A robotic mower sets its cutting height by sliding the blade motor up and down; this piece carries the motor. In mm from the blade's axis and cutting plane, y backward.

- Motor: 64 across, 75 high, flange at z 40, pilot 21.9, four M4 on a 50 circle, screwed from below with a sealing washer under each head. Shaft seal, 22 x 7, from z 30 to 37.
- Two upright 10 mm rods at x ±30, y 77, with bushes for a 12 mm bore, flange 18.
- A ramp, 3.6 wide, lifts it at x 0, y 162, z 112.
- Below, a deck hangs on four screws at radius 35, its top at z 26. It clamps a bellows foot, bore 80, against z 40.
- The motor passes through an opening of 93.8 in the chassis, whose rim stands at z 116 when the unit is lowest.
- Loads: 20 N of weight; 185 N sideways at the ramp.
- Wet grass below, a dry room above. 20,000 a year.

The motor hangs in the wet but must stay dry, so the carrier is a cup that is closed below and open to the dry room above. It is 91.6 mm across, just inside the opening. A wall of about 3 leaves 9 to 11 mm of air round nearly the whole motor to carry heat off. PA6-GF30 stands that warmth, and one moulding makes cup and arm.

The arm starts at z 118, above the opening, and runs back past the rods to a round-nosed shoe on the ramp. At 185 N the shoe, 7.9 x 4.4, bends with about 24 MPa. The arm's neck, 8.6 wide at its root 14 mm ahead of the shoe's middle, is the weaker place: with its rib it has a section modulus of 45 mm³, and bends sideways with 185 x 14 / 45 = 58 MPa, about half of what damp PA6-GF30 bears. Upright ribs tie shoe, sleeves and cup together.

The weight hangs 77 mm ahead of the rods and the lift acts 85 mm behind them, so the guides must be long. The sleeves are 68 mm, and the unit can't jam while friction stays under 68 / (2 x 85) = 0.40. Each sleeve is reamed through in one pass, so its two bushes lie in line. Four posts below take the deck.

The part in CadQuery (millimetres):

```python
"""Motor carrier."""

import math
import cadquery as cq

WALL = 3
PILOT = 3.4
BOSS = 8.4
BLADE_Y = -115
DECK_Z = 23
DECK_SCREW_R = 35
CUP_Z, CUP_D, ARM_Z, CUP_TOP = 37, 91.6, 118, 138
BLADE_MOTOR_PCD = 50
CUP_STEP, BELLOWS_FOOT = CUP_Z + WALL, (80, 2, 1.6)  # a flange that the deck squeezes against the cup's step: bore, thickness, and as squeezed
ROD_AT = (30, -38)
ROD_D = 10
SLEEVE_Z = (88, 156)
KNOB_Y = 74
RAMP_R = 27
SHOE_R = 4
SHOE_Z = 112


def tan(degrees):
    return math.tan(math.radians(degrees))


def polar(r, degrees):
    return r * math.cos(math.radians(degrees)), r * math.sin(math.radians(degrees))


def pegs(places, z0, z1, d, draft=1.0):
    """Round bosses or core pins, d across at z0, that narrow toward z1."""
    high, up = abs(z1 - z0), cq.Vector(0, 0, z1 - z0)
    return cq.Workplane().newObject([
        cq.Solid.makeCone(d / 2, d / 2 - high * tan(draft), high, cq.Vector(x, y, z0), up) if draft
        else cq.Solid.makeCylinder(d / 2, high, cq.Vector(x, y, z0), up)
        for x, y in places
    ])


def rib(a, b, z0, z1, thick=2.0, draft=0.5):
    """A rib from a to b that is thick at z0 and narrows toward z1."""
    middle = ((a[0] + b[0]) / 2, (a[1] + b[1]) / 2, z0)
    plane = cq.Plane(origin=middle, xDir=(b[0] - a[0], b[1] - a[1], 0), normal=(0, 0, 1))
    return cq.Workplane(plane).rect(math.dist(a, b), thick).extrude(z1 - z0, taper=draft)


def motor_screws(pcd):
    return [polar(pcd / 2, 45 + 90 * k) for k in range(4)]


def deck_screws():
    return [polar(DECK_SCREW_R, 90 * k) for k in range(4)]


def rod_places():
    return [(s * ROD_AT[0], ROD_AT[1] - BLADE_Y) for s in (1, -1)]


BUSH_SEAT = ROD_D + 2  # 12 H7, reamed through each sleeve in one pass; a bush is sold over that, and closes to 10.06

(rod_x, rod_y), _ = rod_places()
shoe, r, floor, plate = KNOB_Y - RAMP_R - BLADE_Y, CUP_D / 2, CUP_Z + WALL, ARM_Z + WALL
low, high = SLEEVE_Z

# the cup
carrier = (
    cq.Workplane("XZ")
    .polyline([
        (0, CUP_Z),
        (BELLOWS_FOOT[0] / 2 - 0.1, CUP_Z),
        (BELLOWS_FOOT[0] / 2, CUP_STEP),
        (r - 1.35, CUP_STEP),
        (r, ARM_Z),
        (r - 0.35, CUP_TOP),
        (0, CUP_TOP),
    ])
    .close()
    .revolve(360, (0, 0), (0, 1))
)

# the arm, with its sleeves and ribs
half = [(41, 15), (40, rod_y + 4), (SHOE_R, shoe - 14), (SHOE_R, shoe + 4)]
arm = (
    cq.Sketch()
    .polygon([*half, *((-x, y) for x, y in reversed(half)), half[0]])
    .vertices("not (<Y or >Y)")
    .fillet(10)
    .reset()
    .vertices("<Y")
    .fillet(2)
    .reset()
    .vertices(">Y")
    .fillet(0.5)
    .reset()
)
carrier = carrier.union(cq.Workplane(origin=(0, 0, ARM_Z)).placeSketch(arm).extrude(plate - ARM_Z, taper=1))
for end in (low, high):
    carrier = carrier.union(pegs(rod_places(), ARM_Z, end, 18.6, 0.6))
carrier = carrier.union(rib((0, 40), (0, shoe + 3.9), plate - 1, CUP_TOP - 2, 3.2))
carrier = carrier.union(rib((-rod_x, rod_y), (rod_x, rod_y), plate - 1, CUP_TOP, 2.6))
for s in (1, -1):
    for end in ((s * 35, 26), (s * 1.5, shoe - 22)):
        carrier = carrier.union(rib((s * rod_x, rod_y), end, plate - 1, CUP_TOP - 1, 2.8))

# the shoe that rides on the ramp
shoe_r, shoe_mid = SHOE_R - 0.05, SHOE_Z + SHOE_R
carrier = carrier.union(
    cq.Workplane("XZ", origin=(0, shoe, 0))
    .moveTo(-shoe_r, shoe_mid)
    .lineTo(-shoe_r, ARM_Z + 0.5)
    .lineTo(shoe_r, ARM_Z + 0.5)
    .lineTo(shoe_r, shoe_mid)
    .threePointArc((0, shoe_mid - shoe_r), (-shoe_r, shoe_mid))
    .close()
    .extrude(2.2, both=True)
)

# bosses under the cup
carrier = carrier.union(pegs([(0, 0)], CUP_Z + 1, CUP_Z - 7, 28))
carrier = carrier.union(pegs(deck_screws(), CUP_Z + 1, DECK_Z + WALL, BOSS))

# the cup's inside
carrier = carrier.cut(pegs([(0, 0)], CUP_TOP + 1, CUP_STEP + WALL, 2 * r - 5.6))
carrier = carrier.cut(pegs([(0, 0)], CUP_STEP + WALL, floor, BELLOWS_FOOT[0] - 2 * WALL, 3))

# holes for the motor, the deck screws and the rods
carrier = (
    carrier
    .cut(pegs([(0, 0)], CUP_Z - 8, floor + 1, 22, 0))
    .cut(pegs(motor_screws(BLADE_MOTOR_PCD), CUP_Z - 1, floor + 1, 4.5, 0))
    .cut(pegs(deck_screws(), DECK_Z, CUP_Z + 0.5, PILOT + 0.1, 0.5))
    .cut(pegs(rod_places(), low - 1, high + 1, BUSH_SEAT, 0))
)

result = carrier
```
